A front lamp on a mine drone has three LEDs on a thin board, and this piece carries their heat away.

Origin on the back of the board, midway between its screws; x along it, y up, z toward the beam.
- Board: x ±40, y from -8 to 17, with 3 mm corners. Its whole back is available for contact, through insulating thermal tape.
- Screws of 2.2 mm pass through at x ±15.6, y 0, with their heads behind.
- Two leads are soldered to the back at (15.6, 13), on pads 4.2 mm apart.
- Heat: about 6 W. Keep the piece within 50 K of the air, which passes at about 2 m/s while the drone flies.
- Room: y from -12.5 to 25.5; nothing further back than z = -10.5, where a guard post stands.
- Dust and drips; leads touch its edges.
- 40 a year.

A flat plate behind the board would have only its back in the air. Folding both long edges backward more than doubles the surface within the same height. The material is 0.6 mm 5052-H32, which takes a 0.6 mm inside bend radius without cracking.

The piece is 80 mm long and 28.4 mm high over the fins, which are 9 mm deep overall. That leaves 1.5 mm to the room behind. The free back is about 80 x 27 mm and the two fins add 4 x 80 x 8.4 mm, together some 4,900 mm². At 2 m/s I take 35 W/m²K: 6 / (0.0049 x 35) = 35 K. In still air it would run far hotter, so the lamp must burn only in flight.

A 0.5 mm flat beside the board keeps it clear of the bends. A 10 x 5 mm slot frees the soldered leads, and the screw holes are 2.7 mm. The fins' free corners are rounded to 3 mm. Leads touch the sheet's edges, and square ones would wear through their insulation. So the blank is deburred before it is folded, and all its edges, those of the slot and holes too, are broken by 0.1 to 0.2 mm on both faces. That leaves at least 0.2 mm of the sheet's 0.6 mm between the two breaks. The program notes the breaks but leaves them out of the solid.

The part in CadQuery (millimetres):

```python
"""Lamp plate. Here z = 0 is the rear face of its flat, 0.6 mm behind the back of the board."""

import cadquery as cq

M25_CLEAR = 2.7
LAMP_PITCH = 31.2
LAMP_BOARD_L, LAMP_BOARD_LOW, LAMP_BOARD_HIGH = 80, -8, 17
LAMP_WIRE = (15.6, 13)
LAMP_PLATE_T = 0.6  # leads touch the sheet: deburr the blank and break all edges by 0.1 to 0.2
LAMP_CORNER_R = 3
LAMP_FIN_H, LAMP_FIN_LAND, LAMP_BEND_R = 9, 0.5, 0.6  # the plates' fins, and the flat between a board's edge and the bend


def make_lamp_plate():
    """It takes the LEDs' heat from the back of their board; its long edges are folded into fins, away from the lenses."""
    inside = LAMP_BOARD_HIGH - LAMP_BOARD_LOW + 2 * (LAMP_FIN_LAND + LAMP_BEND_R)
    tips = LAMP_PLATE_T - LAMP_FIN_H
    base = cq.Workplane("XY", origin=(0, (LAMP_BOARD_LOW + LAMP_BOARD_HIGH) / 2, tips))
    outer = (
        base.box(LAMP_BOARD_L, inside + 2 * LAMP_PLATE_T, LAMP_FIN_H, centered=(True, True, False))
        .edges("|X and >Z")
        .fillet(LAMP_BEND_R + LAMP_PLATE_T)
    )
    inner = (
        base.box(LAMP_BOARD_L, inside, LAMP_FIN_H - LAMP_PLATE_T, centered=(True, True, False))
        .edges("|X and >Z")
        .fillet(LAMP_BEND_R)
    )
    plate = outer.cut(inner).edges("|Y and <Z").fillet(LAMP_CORNER_R)

    screws = cq.Workplane("XY").rarray(LAMP_PITCH, 1, 2, 1).circle(M25_CLEAR / 2).extrude(LAMP_PLATE_T)
    wire = cq.Workplane("XY").pushPoints([LAMP_WIRE]).slot2D(10, 5).extrude(LAMP_PLATE_T)
    return plate.cut(screws).cut(wire)


result = make_lamp_plate()
```
